Between the two drawers of a bedside cabinet, a crosspiece holds the sides at their proper distance, 464 mm apart, and carries a mirror strip 463 mm long, 14 mm high and 3 mm thick. The strip's face must lie flush with the cabinet's front. The drawer fronts pass above and below, leaving 19 mm of height between them. The upper drawer's box runs 11 mm above the upper drawer opening's lower edge, and the lower one hangs well clear. The crosspiece carries no drawer weight, but the ball slides on the sides tolerate only a few tenths of a millimetre of change in width. It lives in a heated bedroom, and 3,000 are made a year.

A 15 mm MDF strip, the same stock as ordinary cabinet panels, backs the 14 mm mirror and leaves 2 mm to each drawer front. It is 464 mm long with square ends, so its length sets the distance between the sides.

I make it 64 mm deep, from 3 to 67 mm behind the cabinet's front. The 3 mm set-back runs the whole length and takes the mirror strip, so no recess has to be cut. The depth gives room for two 6 mm dowels in each end, 32 mm apart; a single dowel would let the rail turn before the glue sets. Their holes are 22 mm deep, on the middle of the thickness. The piece is routed, bored in a jig and painted, with its glue faces left bare.

CAD program (OpenSCAD, mm):

```openscad
// Rail.

$fn = 96;

WIDTH = 500;
GLASS = 3;
BOARD = 15;
RAIL_D = 64;
OPENING = WIDTH - 2 * (GLASS + BOARD);
MIRROR_T = 3;
DOWEL_D = 6;
DOWEL_L = 30;
DOWEL_IN_SIDE = 9;
EDGE_BORE = [DOWEL_D, DOWEL_L - DOWEL_IN_SIDE + 1];
RAIL_DOWEL_Y = [19, 51];

eps = 0.01;

// Blind holes along the middle of both ends of a panel.
module bore_ends(length, thickness, ys, d, depth) {
    difference() {
        children();
        for (side = [0, 1], y = ys)
            mirror([side, 0, 0])
                translate([-length / 2 - eps, y, thickness / 2])
                    rotate([0, 90, 0])
                        cylinder(d = d, h = depth + eps);
    }
}

module rail() {
    bore_ends(OPENING, BOARD, RAIL_DOWEL_Y, EDGE_BORE[0], EDGE_BORE[1])
        translate([-OPENING / 2, MIRROR_T, 0])
            cube([OPENING, RAIL_D, BOARD]);
}

rail();
```
